- Job: forms the left half of a small ukulele's rim and holds soundboard and back apart.
- Datum: tail end of the centreline, on the soundboard's outer face.
- Outer face follows, from the tail: 4 mm straight, then arcs (radius/angle) 146/11°, 62/97°, 159/18°, 28/63° reversed, 138/10°, 47/101°, 185/6°, then straight to the centreline at 240 mm.
- The soundboard's inner face lies at 1.8 mm. The back's is 55.2 mm deep at the tail, falls 1.7° toward the neck and is arched across at about 4,600 mm radius.
- The opposite side meets it on the centreline at the tail and stays 1 mm from it at the neck, with a block glued inside at each end.
- The neck's heel is glued to the outer face over that gap, narrowing from 44.5 mm at the soundboard to 10.5 mm at the back.
- Two 6 mm dowels pass through the neck end on the centreline, 8 and 19 mm deep.
- Load: at worst half of 220 N, lengthwise.
- Quantity: 40 a year.

Everything hangs on the bend at the waist, 28 mm in radius. Walnut 1.5 mm thick strains there by 0.75/28.75 = 2.6 %, so I steam the strip and bend it over a hot form. A thicker strip would strain more and add weight. Even the full 110 N on a section 46 mm high is only 110/(1.5 × 46) = 1.6 MPa, and the glued plates keep the edges from bowing.

The front edge is straight. The rear edge is routed after bending, with the strip held in a mould, because it has to follow both the back's slope and its arch.

At the tail the side runs right to the centreline, where the seam shows. At the neck it stops 0.5 mm short, and two hollows of 3.5 mm radius clear the dowels, so neither the other side nor a dowel can hold the joint open.

CAD program (OpenSCAD, mm):

```openscad
// Left side.

$fn = 96;

// [radius, angle] of each arc, from tail to neck
BOUTS = [[146, 11], [62, 97], [159, 18], [28, -63], [138, 10], [47, 101], [185, 6]];
TAIL_FLAT = 4;
TAIL_DEPTH = 57;
BACK_SLOPE = 1.7;
ARCH_R = 4600;
PLATE_T = 1.8;
SIDE_T = 1.5;
// the sides close at the tail, and keep clear of each other and the dowels under the heel
SEAM_GAP = 1;
SIDE_HOLE = 7;
DOWEL_Z = [8, 19];

eps = 0.01;

// The points of the arcs from BOUTS[i] on, one per degree.
function bouts_from(i, start, heading, inset) =
    i == len(BOUTS) ? [] :
    let (
        angle = BOUTS[i][1],
        r = sign(angle) * BOUTS[i][0] - inset,
        steps = abs(angle),
        arc = [
            for (k = [1 : steps])
                let (a = heading + angle * k / steps)
                start + r * [sin(a) - sin(heading), cos(heading) - cos(a)]
        ]
    )
    concat(arc, bouts_from(i + 1, arc[steps - 1], heading + angle, inset));

// The outline's right half, from tail to neck, so far inside it.
function rim(inset = 0) =
    let (start = [TAIL_FLAT, inset])
    concat([start], bouts_from(0, start, 0, inset));

function reversed(points) = [for (i = [len(points) - 1 : -1 : 0]) points[i]];

BODY_L = reversed(rim())[0][1];

// The wall along the right half of the body, as thick as the side.
module half_wall() {
    translate([0, 0, PLATE_T])
        linear_extrude(TAIL_DEPTH)
            polygon(concat(
                [[0, 0]],
                rim(),
                [[0, BODY_L], [0, BODY_L - SIDE_T]],
                reversed(rim(SIDE_T)),
                [[0, SIDE_T]]
            ));
}

// All that lies behind the back's arch, taken so far under its outer face.
module beyond_arch(depth) {
    length = BODY_L + 2 * TAIL_FLAT;
    translate([0, 0, TAIL_DEPTH])
        rotate([-BACK_SLOPE, 0, 0])
            translate([0, length - TAIL_FLAT, 0])
                rotate([90, 0, 0])
                    linear_extrude(length)
                        difference() {
                            square([BODY_L, TAIL_DEPTH], center = true);
                            translate([0, -ARCH_R])
                                circle(r = ARCH_R - depth, $fn = 3600);
                        }
}

module dowel_holes(y, depth, diameter) {
    for (z = DOWEL_Z)
        translate([0, y + eps, z])
            rotate([90, 0, 0])
                cylinder(h = depth + 2 * eps, d = diameter);
}

module right_side() {
    difference() {
        half_wall();
        beyond_arch(PLATE_T);
        dowel_holes(BODY_L, SIDE_T, SIDE_HOLE);
        // seam
        translate([0, BODY_L, 0])
            cube([SEAM_GAP, 4 * SIDE_T, 2 * TAIL_DEPTH], center = true);
    }
}

mirror([1, 0, 0]) right_side();
```
